Job: the magnet of a 24 V brake in a servo motor. It draws back a steel armature against six springs, and holds the brake in the rear housing. 1,500 a year.

Interfaces, measured rearward from the face toward the armature:

- Armature: 104 outside, 48 inside, 0.2 ahead of the face, up to 0.4 when worn.
- Springs: six, 7 across, each 102 N when 16.2 long, pushing on the armature.
- Coil: a potted ring, 62.2 to 83.8 across and 20 long; two 1.6 leads go out at the top.
- Spacers: three, 7 across, on a 94 circle at 30°, 150° and 270°, with M4 screws.
- Housing wall: at 26, with a 47 bore, four M5 screws on a 94 circle on the diagonals, and a 4 mm dowel at the bottom of that circle.
- Bearing: 47 outside, its face at 31; a wave washer, 46.6 x 39.2 and 2.2 high, presses on it with 90 N.
- Shaft: 25, with a circlip 33 across.
- Torque: up to 17 N m. Room: 116 across.

This body is both magnet and bracket. Soft S235 carries the flux well enough for a holding brake and takes threads. It is turned from a sawn slug, then milled and drilled from both faces, and zinc-plated.

A ring groove, 62 to 84 mm across and 21 mm deep, takes the coil. It leaves an inner pole out from the 36 mm bore and an outer pole to 104 mm, the armature's size. The bore clears the circlip.

The springs sit in 7.5 mm pockets in the outer pole, 16 mm deep, so they are 16.2 mm long at the new gap. The M4 threads for the spacers lie between them on the same 94 mm circle. At the rear, four M5 screws clamp the body to the wall and so carry the torque; the dowel only sets the angle. A 6 mm slot at the top lets the leads out.

Behind, a 46.9 mm pilot enters the wall's bore and ends at 28.8 mm, which gives the wave washer its 2.2 mm. A 38.8 mm nose centres the washer.

The part in FreeCAD (millimetres):

```python
"""Brake body."""

import math
import FreeCAD as App
import Part
from FreeCAD import Vector

BRAKE_AT = 156
WALL_AT = 182
REAR_BEARING_AT = 187
PITCH = {3: 0.5, 4: 0.7, 5: 0.8, 6: 1, 8: 1.25}
SPIGOT_PLAY = 0.1
LEAD_IN = 0.5
DOWEL_D = 4
DOWEL_L = 10
REAR_BEARING = (20, 47, 14, 28.6)  # 6204
WAVE_H = 2.2
WAVE_PILOT_D, WAVE_PILOT_H = 38.8, 1.2
BRAKE_D = 104
BRAKE_BORE = 36
BRAKE_PCD, BRAKE_SCREW, BRAKE_DEPTH = 94, 5, 11
WINDOW_ID, WINDOW_OD, WINDOW_DEPTH, LEAD_SLOT = 62, 84, 21, 6  # room for the coil
SPACER_SCREW, SPACER_DEPTH = 4, 10
SPRINGS, POCKET_D, POCKET_DEPTH = 6, 7.5, 16
BRAKE_DOWEL_SPOT = (0, -BRAKE_PCD / 2)


def polar(r, angle):
    return r * math.cos(math.radians(angle)), r * math.sin(math.radians(angle))


def circle_of(d, count, start=45):
    return [polar(d / 2, start + 360 * k / count) for k in range(count)]


def half_section(points):
    """A face in the XZ plane through corners (x, z) or (x, z, chamfer)."""
    corners = []
    for i, (x, z, *edge) in enumerate(points):
        corner = Vector(x, 0, z)
        if edge:
            for end in (points[i - 1], points[(i + 1) % len(points)]):
                along = Vector(end[0], 0, end[1]) - corner
                corners.append(corner + along * (edge[0] / along.Length))
        else:
            corners.append(corner)
    return Part.Face(Part.makePolygon(corners + corners[:1]))


def drilled(d, depth, z, spots, way=1):
    """Holes from a face that looks along +z, or along -z."""
    return [Part.makeCylinder(d / 2, depth, Vector(x, y, z), Vector(0, 0, -way)) for x, y in spots]


def tapped(size, depth, z, spots, way=1):
    return (drilled(size, depth, z, spots, way)
            + drilled(size - PITCH[size], depth + 3 * PITCH[size], z, spots, way))


BRAKE_SPOTS = circle_of(BRAKE_PCD, 4)
BRAKE_L = WALL_AT - BRAKE_AT
BRAKE_PILOT = (REAR_BEARING[1] - SPIGOT_PLAY, REAR_BEARING_AT - WAVE_H - BRAKE_AT)  # diameter, end: the wave washer bears on it
BRAKE_END = BRAKE_PILOT[1] + WAVE_PILOT_H
SPRING_SPOTS, SPACER_SPOTS = circle_of(BRAKE_PCD, SPRINGS, 0), circle_of(BRAKE_PCD, 3, 30)

body = half_section([(BRAKE_BORE / 2, 0, LEAD_IN), (BRAKE_D / 2, 0, LEAD_IN), (BRAKE_D / 2, BRAKE_L, LEAD_IN),
                     (BRAKE_PILOT[0] / 2, BRAKE_L), (BRAKE_PILOT[0] / 2, BRAKE_PILOT[1], LEAD_IN),
                     (WAVE_PILOT_D / 2, BRAKE_PILOT[1]), (WAVE_PILOT_D / 2, BRAKE_END, LEAD_IN),
                     (BRAKE_BORE / 2, BRAKE_END)]).revolve(Vector(0, 0, 0), Vector(0, 0, 1), 360)

window = Part.makeCylinder(WINDOW_OD / 2, WINDOW_DEPTH).cut(Part.makeCylinder(WINDOW_ID / 2, WINDOW_DEPTH))
body = body.cut(window)

slot_l = BRAKE_D - WINDOW_OD
body = body.cut(Part.makeBox(LEAD_SLOT, slot_l, LEAD_SLOT, Vector(-LEAD_SLOT / 2, (BRAKE_PCD - slot_l) / 2, 0)))

holes = drilled(POCKET_D, POCKET_DEPTH, 0, SPRING_SPOTS, -1)
holes += tapped(SPACER_SCREW, SPACER_DEPTH, 0, SPACER_SPOTS, -1)
holes += tapped(BRAKE_SCREW, BRAKE_DEPTH, BRAKE_L, BRAKE_SPOTS)
holes += drilled(DOWEL_D, DOWEL_L / 2, BRAKE_L, [BRAKE_DOWEL_SPOT])
for hole in holes:
    body = body.cut(hole)

result = body
Part.show(result)
```
